Two depth cameras sit under the touchscreen of a shop robot, and one part should hold both so that their aim to each other is fixed.

Datum: the robot's middle plane, y forward from its centre, z up from the underside of the head plate. The part hangs from that plate by two M4 screws from above, at x = ±25, y = 140.

- Upper camera: its back at y = 172, centre at z = -63, looking level and forward.
- Lower camera: its back centred at y = 185, z = -87.5, looking forward and 45 degrees down.

Each camera weighs 72 g, measures 99 x 23 x 20 mm, and has two M3 threads, 6 mm deep and 45 mm apart, in its back. The screen's housing slopes down toward the front at 44 degrees from level. Its underside passes through y = 159, z = 0 and y = 172, z = -13; stay below it. 50 a year, indoors.

Two seats at 45 degrees to each other, a sloping ceiling and 50 pieces a year point to laser-sintered PA12: one piece, no tool, and nothing to adjust between the cameras.

A 14 mm thick pad, 68 mm wide, hangs under the head plate and takes two heat-set M4 inserts. A 4 mm wall drops from it to the upper camera. A second 4 mm seat, 60 mm wide, carries the lower one. M3 x 8 screws then enter each camera by 4 mm. Behind the lower seat the way is open for the key; the 6 mm cuts for it only nick the wall's lower edge, by 0.7 mm. Fit the lower camera first: its screws' axes run through the lower back edge of the upper camera, at y = 172, z = -74.5, so that one must be off whenever the key goes in.

The screen's housing cuts away the corner where pad and wall meet. The wall alone would keep a neck of only 2.7 mm there. So a rib 28 mm wide and 12 mm deep runs down the middle, which makes the neck 8 mm thick there, and it goes on down to carry the lower seat. The cameras weigh little; the depth is there to hold their aim.

CAD program (FreeCAD, mm):

```python
"""Camera mount. x and y are the brief's; the head plate's underside, the brief's z = 0, lies at z = 865 here."""

import FreeCAD as App
import Part
from FreeCAD import Vector

CLEAR = {3: 3.4, 4: 4.5, 5: 5.5, 6: 6.6}
SCREEN_AT = (0, 164, 885)
SCREEN_TILT = 44
POD_T = 18
HEAD_Z = 865
CAMERA_Z, CAMERA_BACK, LOW_CAMERA_AT, LOW_CAMERA_TILT, CAMERA_HOLES, MOUNT_SCREWS = 802, 172, (0, 185, 777.5), 45, 45, [(-25, 140), (25, 140)]


def block(x0, x1, y0, y1, z0, z1):
    return Part.makeBox(x1 - x0, y1 - y0, z1 - z0, Vector(x0, y0, z0))


def insert_hole(d=4):
    """The room for a heat-set insert under z = 0, and for the screw's tip beyond it."""
    return Part.makeCylinder((d + 1) / 2, 2 * d + 1, Vector(0, 0, 0), Vector(0, 0, -1))


X_AXIS = Vector(1, 0, 0)
SCREEN = App.Placement(Vector(*SCREEN_AT), App.Rotation(X_AXIS, -SCREEN_TILT)).toMatrix()
UPPER_CAMERA = App.Placement(Vector(0, CAMERA_BACK, CAMERA_Z), App.Rotation(X_AXIS, -90)).toMatrix()
LOWER_CAMERA = App.Placement(Vector(*LOW_CAMERA_AT), App.Rotation(X_AXIS, -90 - LOW_CAMERA_TILT)).toMatrix()

mount = block(-34, 34, MOUNT_SCREWS[0][1] - 7, CAMERA_BACK, HEAD_Z - 14, HEAD_Z).multiFuse([
    block(-34, 34, CAMERA_BACK - 4, CAMERA_BACK, CAMERA_Z - 4, HEAD_Z),
    block(-14, 14, CAMERA_BACK - 12, CAMERA_BACK, LOW_CAMERA_AT[2] - 6, HEAD_Z),
    block(-14, 14, CAMERA_BACK, LOW_CAMERA_AT[1] + 4, LOW_CAMERA_AT[2] - 6, LOW_CAMERA_AT[2] + 7).cut(
        block(-50, 50, -50, 50, 0, 50).transformed(LOWER_CAMERA)),
    block(-30, 30, -6, 10, -4, 0).transformed(LOWER_CAMERA),
]).removeSplitter()
mount = mount.cut(block(-50, 50, -80, 80, -POD_T - 1, 20).transformed(SCREEN))

for x in (-CAMERA_HOLES / 2, CAMERA_HOLES / 2):
    hole = Part.makeCylinder(CLEAR[3] / 2, 4, Vector(x, 0, -4))
    mount = mount.cut(hole.transformed(UPPER_CAMERA))
    mount = mount.cut(hole.transformed(LOWER_CAMERA))
    key = Part.makeCylinder(3, 40, Vector(x, 0, -44))  # room for the key
    mount = mount.cut(key.transformed(LOWER_CAMERA))
for x, y in MOUNT_SCREWS:
    mount = mount.cut(insert_hole().translated(Vector(x, y, HEAD_Z)))

result = mount.removeSplitter()
Part.show(result)
```
